- Covers the axle nut of a mower's driven wheel. It is pushed on by hand and pried off for service.
- Datum: the hub's flat face, outward positive.
- On this face stands a round collar, 37.7 mm in diameter at its foot and 37.0 mm at its end, 6 mm high.
- Four hooks on the collar, each 20° wide and evenly spaced, reach out to 38.7 mm diameter. Their undersides are 3.0 mm above the face.
- Inside: a nut of 16 mm across flats up to 10.9 mm, its round end of 15 mm diameter up to 13.9 mm, and the shaft's end, 8.4 mm across, up to 14.1 mm.
- The hub's flat ends at 44 mm diameter. A groove 0.6 mm deep, with room for the stub of the cap's gate, takes up its edge from 40.4 mm outward. Under each hook a window about 8 mm wide goes through the hub, out to about 41.3 mm diameter.
- Nothing may stand out more than 19 mm, since a body panel passes there.
- Knocks from kerbs and twigs, sun, rain.
- Yearly need: 120,000.

I make the cap a plain turned shape but for one notch, so it can go on at any angle. An inward bead near its foot snaps under the four hooks. The bead's bore is 37.8 mm against 38.7 mm over the hooks, so each hook pushes the wall out by about 0.45 mm. As they touch at only four places, the wall bends outward there and does not have to stretch all round.

Polypropylene stands this bending, and it also lets a sloped bead be stripped off the mould's core, which saves a collapsing core. The bead is 0.6 mm deep, about 3% of its radius. Its upper face slopes at 45°, from 2.5 mm up at the bore to 3.1 mm up at the wall, and passes 0.05 mm under the hooks' edges. A square face would lock on the core and tear instead of stripping, and it would lock under the hooks when the cap is pried.

The wall is about 2 mm thick. The dome rises to 16.7 mm, inside the 19 mm allowed, and clears the shaft's end by about 0.4 mm. Its shoulders are rounded at 6 mm so that twigs slide off. The foot is 43.6 mm across and stays within the hub's 44 mm. Except at the windows and the notch, it bears on the last 0.5 mm of flat inside the groove. A plain foot would leave a screwdriver only the 0.2 mm between it and the edge of the hub's flat. The notch, 8 mm wide and 1.5 mm high, lets the blade in, and a twist lifts the cap. It goes right through the wall: the steel for a shallower notch would stand outside the wall and keep it from spreading as the bead strips off the core. The collar stops the blade short of the nut, and rain that enters leaves by the hub's windows.

The part in CadQuery (millimetres):

```python
"""Hub cap. z points outward; the hub's flat face, from which the brief measures, is at z = 15.5."""

import cadquery as cq

HUB_R = 22
HUB_WEB = (12, 15.5)

CATCH_Z = 18.5
PRY_NOTCH = (8, 1.5)  # width and height of the screwdriver's notch

z = HUB_WEB[1]
outside = [(HUB_R - 0.2, z), (21.5, 23.6), (13, 31.6), (0, 32.2)]
# The bead's upper face slopes at 45°, so that it strips off the core and can be pried from under the hooks
inside = [(0, 30.2), (12.2, 29.6), (18.8, 23), (19.45, 20.2), (19.5, CATCH_Z + 0.1), (18.9, CATCH_Z - 0.5), (19, 16.8), (19.7, z)]
cap = (
    cq.Workplane("XZ")
    .polyline(outside + inside)
    .close()
    .revolve(360, (0, 0, 0), (0, 1, 0))
)
cap = cap.edges("%CIRCLE").filter(lambda e: round(e.radius(), 3) in (13, 21.5)).fillet(6)
cap = cap.edges("%CIRCLE").filter(lambda e: round(e.radius(), 3) == 12.2).fillet(4)

# right through the wall, which must be free to spread as the bead is stripped
notch = cq.Workplane("XY", origin=(0, HUB_R, z)).box(PRY_NOTCH[0], 8, 2 * PRY_NOTCH[1])

result = cap.cut(notch)
```
